- Holds four controls beside a glue robot's table: start, reset, stop and emergency stop, in that order from the front.
- It lies on a flat housing top over a window of 54 x 450 mm. M3 threads surround the window at x = ±34 and y = -230, 0, 230 from its centre. The housing top is 92 mm wide.
- Controls: 22 mm type to IEC 60947-5-1, mounting hole 22.3 mm. Collars are 28 mm across, the emergency stop's head 34 mm. Nuts below are 26 mm across flats.
- Struck with the palm in an emergency; wiped daily with solvent to remove glue.
- The controls must come out from above for repair.
- Make 150 a year.

Solvent and scraping would soon spoil a coating, so I choose brushed 304 stainless, 1.21 mm thick and left bare. It is a flat laser-cut piece; its edges are broken in the tumbler, before it is brushed, because hands slide over them.

At 80 x 480 mm it laps the window by 13 mm at the sides and 15 mm at the ends, so the housing supports it all round when someone strikes the stop. Six 3.4 mm holes match the M3 threads, and the plate lifts out with its controls on it.

The button holes are at y = -175, -100, -25 and 65. The 75 mm pitch leaves 47 mm between collars. The emergency stop stands 90 mm from its neighbour, with 59 mm free, so that a palm finds it alone. ISO 13850 asks for yellow behind its red head, and bare steel gives none, so I clamp a yellow disc under its collar: 60 mm across and 1 mm thick, with a 22.3 mm hole. It shows 13 mm of yellow all round the head and ends 10 mm short of the plate's long edges. The disc is polyamide coloured right through, because solvent and scraping would soon take the yellow off a printed one.

The model, in CadQuery:

```python
"""Button plate."""

import cadquery as cq

SHEET = 1.21
CLEAR = {3: 3.4, 4: 4.5, 5: 5.5, 6: 6.6, 8: 9}
INLAY = (80, 480)
INLAY_Y = 435
INLAY_SCREWS = [(x, y) for x in (-34, 34) for y in (-230, 0, 230)]
BUTTON_Y = (260, 335, 410, 500)  # start, reset, stop, emergency stop; a separate yellow disc, 60 across, lies under the last one's collar
PANEL_HOLE = 22.3  # IEC 60947-5-1 mounting hole


plate = (
    cq.Workplane("XY")
    .box(*INLAY, SHEET, centered=(True, True, False))
    .edges("|Z")
    .fillet(2)
    .faces(">Z")
    .workplane(origin=(0, 0, SHEET))
    .pushPoints(INLAY_SCREWS)
    .hole(CLEAR[3])
    .faces(">Z")
    .workplane(origin=(0, 0, SHEET))
    .pushPoints([(0, y - INLAY_Y) for y in BUTTON_Y])
    .hole(PANEL_HOLE)
)

result = plate
```
